Carriage hull of a sewer robot, 60 a year. Datum: roll axis at the front face; x rearward, y across, z up. It works under water with 0.3 bar nitrogen inside, takes a 4 kN pull along x, and its weight is wanted as ballast.

Lid: z 24, ten M5 at y ±55, O-ring cord 2.5. Front: 140 round module, pilot 38, six M6 on 108. Rear, x 410: pilot 26 at z −28, four M6 on 62. Axles: x 36 and 355.2, z −18; carriers 36 with O-rings, flanges at y ±62.5, four M4 on 46. Idler pins: 14, x 102.6, 195.6 and 288.6, z 0, heads at y 60; gears 96 across, y 32–40. Roll bracket: z 12, M5 at x 55/67, y ±19. Travel motor: z −5, M5 at x 332/383, y −34/20. Two hot electronics bricks, 50 × 48, centred at x 108/163, y −6. Lowering bow, which lifts with up to 1150 N: z 24, M6 at x 56, y ±52. Lid dowels: 5, at x 84, y −54 and x 266, y 54. Side studs: M8 at x 172, z −7, one on each flank. Earth screw: z −5, M4 at x 199, y −36. Electronics tray: underside at z −24, on standoffs 15 long at y −38 and 25 long at y 23, M3 at x 84.5/179.5. Gear guard: M3 at x 110, y 23 on the floor and x 200/305, y 21 on the motor's deck.

The hull must be tight, corrosion-proof and heavy, so I mill it from a solid block of stainless 304. Sixty a year would not repay a casting pattern.

The outside is a 140 mm round with flat flanks for the carriers. Inside I cut only the rooms that something needs: ribs at z 12 for the bracket, a deck at −5 for the motor, and a floor at −49 for the bricks and gears. The gears' tips reach −48, so they clear it by 1 mm. Where that floor meets the side wall, 5.5 mm of belly remains.

The rim is 17.5 mm wide, which takes the O-ring groove and the lid screws outside it. The room's corners have a radius of 8.2 mm, so that a stout cutter can reach down 73 mm.

Each axle bore is 36 mm and breaks out below the flat flank onto the round belly. A 38 mm recess, 3.7 deep, reaches past that curve, and a cone below it leads the O-ring in unharmed.

The model, in build123d:

```python
"""Tub."""

import math
from build123d import *

BODY_D = 140
AXLE_Z = -18
PITCH = {2: 0.4, 3: 0.5, 4: 0.7, 5: 0.8, 6: 1, 8: 1.25, 10: 1.5, 14: 2}
LEAD = 0.5  # lead-in chamfer
GROOVE = {1.5: (1.2, 2), 2: (1.6, 2.5), 2.5: (2, 3.2)}  # O-ring cord: depth and width of its groove, which squeezes it by 20%
CARRIAGE_L, FLANK, RIM_Y = 410, 62.5, 59.5
SKIRT_Z, SPLIT_Z, BEVEL_Z = 12, 24, 2
BAY_Y, BAY_R, FRONT_WALL, REAR_WALL = 42, 8.2, 8, 398
BAY_X, BAY_Z, GEAR_BAY_Z, DECK_Z = (49, 192), -49, -44, -5
SHELF_Y, SHELF_Z = -32, -39  # keeps the near standoffs' threads 8 clear of the belly
CHANNEL_Y, TRENCH_Y = 25, 9  # gear channel and cable trench
RIB_X, RIB_Y, RIB_Z = (49, 73), 13, 12  # seats of the roll bracket
LID_SCREW_X = (38, 128, 220, 312, 398)
LID_SCREW_Y = 55
LID_DOWELS = ((84, -54), (266, 54))
SEAL_X, SEAL_Y, SEAL_R = (4, 402), 45.2, 11.5  # the lid's O-ring
BOW_X = 56
BOW_Y = 52
STUD = (172, -7)
EARTH = (199, -36)
REAR_Z = -28
REAR_PILOT = 26
REAR_PCD = 62
REAR_ANGLES = (35, 145, 215, 325)
TRAVEL_M = 1.5
AXLE_TEETH = 30
IDLER_TEETH = 62
FRONT_X = 36
IDLER_RUN = math.sqrt((TRAVEL_M * (AXLE_TEETH + IDLER_TEETH) / 2) ** 2 - AXLE_Z**2)
IDLER_X = [FRONT_X + IDLER_RUN + k * TRAVEL_M * IDLER_TEETH for k in range(3)]
REAR_X = IDLER_X[-1] + IDLER_RUN
TRAVEL_MOTOR_Y = -7
TRAVEL_FEET = [(x, TRAVEL_MOTOR_Y + y) for x in (332, 383) for y in (-27, 27)]
CARRIER_D = 36
CARRIER_PCD = 46
CARRIER_ANGLES = (25, 155, 205, 335)
CARRIER_MOUTH, CARRIER_CONE = (38, 3.7), (37.6, 30)  # a recess that reaches past the belly's curve, and under it the cone that leads the O-ring in: diameter and angle
IDLER_PIN_D, IDLER_SEAT_Y = 14, 60
GUARD_SCREWS = ((110, 23, BAY_Z), (200, 21, DECK_Z), (305, 21, DECK_Z))
PLATE_PILOT = 38
ROLL_PCD, ROLL_ANGLES = 108, (13, 167, 200, 245, 295, 340)
BRACKET_SCREWS = [(x, y) for x in (55, 67) for y in (-19, 19)]
TRAY_AT = (132, -7.5)
TRAY_HOLES = [(x, y) for x in (-47.5, 47.5) for y in (-30.5, 30.5)]
UNITS = {"converter": (163, -6, 50, 48), "inverter": (108, -6, 50, 48), "modem": (123, 0, 30, 44)}  # x, y, length, width
X, Y, Z = Vector(1, 0, 0), Vector(0, 1, 0), Vector(0, 0, 1)


def polar(r, degrees):
    return r * math.cos(math.radians(degrees)), r * math.sin(math.radians(degrees))


def at(origin, z=Z, x=None):
    """The place whose z axis points along z."""
    return Location(Plane(origin, x_dir=x or (X if abs(Vector(z).X) < 0.9 else Y), z_dir=z))


def outline(*points):
    """A closed sketch. A third number rounds that corner, or chamfers it if negative; "arc" makes the point the middle of an arc."""
    spots, marks = [Vector(*p[:2]) for p in points], []
    for k, p in enumerate(points):
        here, size = spots[k], p[2] if len(p) > 2 else 0
        back, on = ((q - here).normalized() for q in (spots[k - 1], spots[(k + 1) % len(spots)]))
        if size == "arc" or not size:
            marks.append((here, size == "arc"))
        elif size < 0:
            marks += [(here - back * size, False), (here - on * size, False)]
        else:
            half = math.radians(back.get_angle(on)) / 2
            crest = here + (back + on).normalized() * (size / math.sin(half) - size)
            marks += [(here + back * (size / math.tan(half)), False), (crest, True), (here + on * (size / math.tan(half)), False)]
    edges = []
    for k, (here, middle) in enumerate(marks):
        ahead, bent = marks[(k + 1) % len(marks)]
        if middle:
            edges.append(Edge.make_three_point_arc(marks[k - 1][0], here, ahead))
        elif not bent and (ahead - here).length > 1e-6:
            edges.append(Edge.make_line(here, ahead))
    face = Face(Wire(edges))
    return face if face.normal_at().Z > 0 else -face


def panel(u0, u1, v0, v1, r=0):
    return outline((u0, v0, r), (u1, v0, r), (u1, v1, r), (u0, v1, r))


def disc(d, u=0, v=0):
    return Face(Wire.make_circle(d / 2, Plane((u, v, 0))))


def along(axis, sketch, start, end, mode=Mode.ADD):
    """Extrudes a sketch between two places on an axis. Its coordinates are y, z along X; x, z along Y; x, y along Z."""
    plane = Plane.YZ.offset(start) if axis is X else Plane.XZ.offset(-start) if axis is Y else Plane.XY.offset(start)
    extrude(plane * sketch, amount=end - start, dir=axis, mode=mode)


def sink(points, way, *steps):
    """Holes that enter at points and run along way; steps are (diameter, depth) down their wall."""
    wall = [(0, steps[0][1]), *[(d / 2, z) for d, z in steps], (0, steps[-1][1])]
    tool = Solid.revolve(Plane.XZ * outline(*wall), 360, Axis.Z)
    add([tool.moved(at(p, way)) for p in points], mode=Mode.SUBTRACT)


def drilled(points, way, d, depth, lead=0):
    sink(points, way, *([(d + 2 * lead, 0), (d, lead)] if lead else [(d, 0)]), (d, depth))


def pointed(points, way, d, depth):
    """A blind hole that ends in the drill's point."""
    tool = Solid.revolve(Plane.XZ * outline((0, 0), (d / 2, 0), (d / 2, depth), (0, depth + 0.3 * d)), 360, Axis.Z)
    add([tool.moved(at(p, way)) for p in points], mode=Mode.SUBTRACT)


def tapped(points, way, d, depth, pitch=None):
    """A blind thread, with three pitches of core hole below it."""
    pitch = pitch or PITCH[d]
    core = round(d - pitch + 0.001, 1)
    sink(points, way, (d, 0), (d, depth), (core, depth), (core, depth + 3 * pitch))


def circle_of(d, angles, z=0):
    return [(*polar(d / 2, a), z) for a in angles]


def flank_points(spots, y):
    return [(x, y, z) for x, z in spots]


def carrier_screws(x):
    return [(x + u, AXLE_Z + v) for u, v, _ in circle_of(CARRIER_PCD, CARRIER_ANGLES)]


def unit_screws(name, z):
    x, y, length, width = UNITS[name]
    return [(x + s * (length / 2 - 4), y + s * (width / 2 - 4), z) for s in (-1, 1)]


def tray_feet():
    """The near pair stands on the shelf, the far pair on the bay's floor."""
    return [(TRAY_AT[0] + x, TRAY_AT[1] + y, SHELF_Z if y < 0 else BAY_Z) for x, y in sorted(TRAY_HOLES, key=lambda p: p[1])]


def lid_seal_line(grow=0):
    return panel(SEAL_X[0] - grow, SEAL_X[1] + grow, -SEAL_Y - grow, SEAL_Y + grow, SEAL_R + grow)


SIDES = (-1, 1)

r, (depth, width) = BAY_R, GROOVE[2.5]
with BuildPart() as tub:
    sides = outline((-FLANK, -BODY_D), (FLANK, -BODY_D), (FLANK, BEVEL_Z), (RIM_Y, SKIRT_Z), (RIM_Y, SPLIT_Z), (-RIM_Y, SPLIT_Z), (-RIM_Y, SKIRT_Z), (-FLANK, BEVEL_Z))
    along(X, sides & disc(BODY_D), 0, CARRIAGE_L)
    # rooms, from the rim down
    along(Z, panel(FRONT_WALL, REAR_WALL, -BAY_Y, BAY_Y, r), RIB_Z, SPLIT_Z, Mode.SUBTRACT)
    ribs = [outline((RIB_X[0], RIB_Y, 2), (RIB_X[1], RIB_Y, 2), (RIB_X[1], CHANNEL_Y, 2), (RIB_X[0], CHANNEL_Y, 2))]
    ribs.append(mirror(ribs[0], Plane.XZ, mode=Mode.PRIVATE))
    along(Z, panel(FRONT_WALL, REAR_WALL, -BAY_Y, BAY_Y, r) - ribs, DECK_Z, RIB_Z, Mode.SUBTRACT)
    fore, aft, axle = BAY_X[1], REAR_WALL, (REAR_X - 12, REAR_X + 12)
    far = [(fore, -TRENCH_Y, 2), (aft, -TRENCH_Y, r), (aft, TRENCH_Y, r), (fore, TRENCH_Y, 2), (fore, CHANNEL_Y, 2), (aft - 8, CHANNEL_Y, r), (aft - 8, BAY_Y, r), (FRONT_WALL, BAY_Y, r), (FRONT_WALL, -BAY_Y, r)]
    shelf = [(RIB_X[1], SHELF_Y, r), (fore, SHELF_Y, r)]
    along(Z, outline((fore, -BAY_Y, r), *far) - ribs, SHELF_Z, DECK_Z, Mode.SUBTRACT)
    along(Z, outline((RIB_X[0], -BAY_Y, r), (RIB_X[0], -RIB_Y, 2), (RIB_X[1], -RIB_Y, 2), *shelf, *far) - ribs[0], GEAR_BAY_Z, SHELF_Z, Mode.SUBTRACT)
    along(Z, panel(*axle, -BAY_Y, BAY_Y, r), AXLE_Z - 12, DECK_Z, Mode.SUBTRACT)
    floor = outline(*shelf, (fore, CHANNEL_Y, 2), (IDLER_X[2] + 34, CHANNEL_Y, r), (IDLER_X[2] + 34, BAY_Y, r), (RIB_X[1], BAY_Y, r))
    along(Z, floor, BAY_Z, GEAR_BAY_Z, Mode.SUBTRACT)
    along(Z, lid_seal_line(width / 2) - lid_seal_line(-width / 2), SPLIT_Z - depth, SPLIT_Z, Mode.SUBTRACT)
    (mouth, recess), (cone, slope) = CARRIER_MOUTH, CARRIER_CONE
    throat = recess + (cone - CARRIER_D) / 2 / math.tan(math.radians(slope))
    for s in SIDES:
        sink(flank_points([(FRONT_X, AXLE_Z), (REAR_X, AXLE_Z)], s * FLANK), -s * Y, (mouth, 0), (mouth, recess), (cone, recess), (CARRIER_D, throat), (CARRIER_D, FLANK))
        tapped(flank_points(carrier_screws(FRONT_X) + carrier_screws(REAR_X), s * FLANK), -s * Y, 4, 9)
        tapped(flank_points([STUD], s * FLANK), -s * Y, 8, 12.5)
    sink([(x, IDLER_SEAT_Y, 0) for x in IDLER_X], -Y, (21, -3), (21, 0), (IDLER_PIN_D + 1.6, 0), (IDLER_PIN_D, 0.8), (IDLER_PIN_D, IDLER_SEAT_Y - BAY_Y))
    drilled([(0, 0, 0)], X, PLATE_PILOT, FRONT_WALL, LEAD)
    tapped([(0, y, z) for y, z, _ in circle_of(ROLL_PCD, ROLL_ANGLES)], X, 6, 10)
    drilled([(CARRIAGE_L, 0, REAR_Z)], -X, REAR_PILOT, CARRIAGE_L - REAR_WALL + r, LEAD)
    tapped([(CARRIAGE_L, y, REAR_Z + z) for y, z, _ in circle_of(REAR_PCD, REAR_ANGLES)], -X, 6, 11)
    tapped([(x, s * LID_SCREW_Y, SPLIT_Z) for x in LID_SCREW_X for s in SIDES], -Z, 5, 11)
    tapped([(BOW_X, s * BOW_Y, SPLIT_Z) for s in SIDES], -Z, 6, 13)
    pointed([(x, y, SPLIT_Z) for x, y in LID_DOWELS], -Z, 5, 8.5)
    tapped([(x, y, RIB_Z) for x, y in BRACKET_SCREWS], -Z, 5, 10.5)
    tapped([(x, y, DECK_Z) for x, y in TRAVEL_FEET], -Z, 5, 12.5)
    tapped([(*EARTH, DECK_Z)], -Z, 4, 9)
    tapped(tray_feet() + unit_screws("converter", BAY_Z) + unit_screws("inverter", BAY_Z), -Z, 3, 6.8)
    tapped(GUARD_SCREWS, -Z, 3, 6.8)

result = tub.part
```
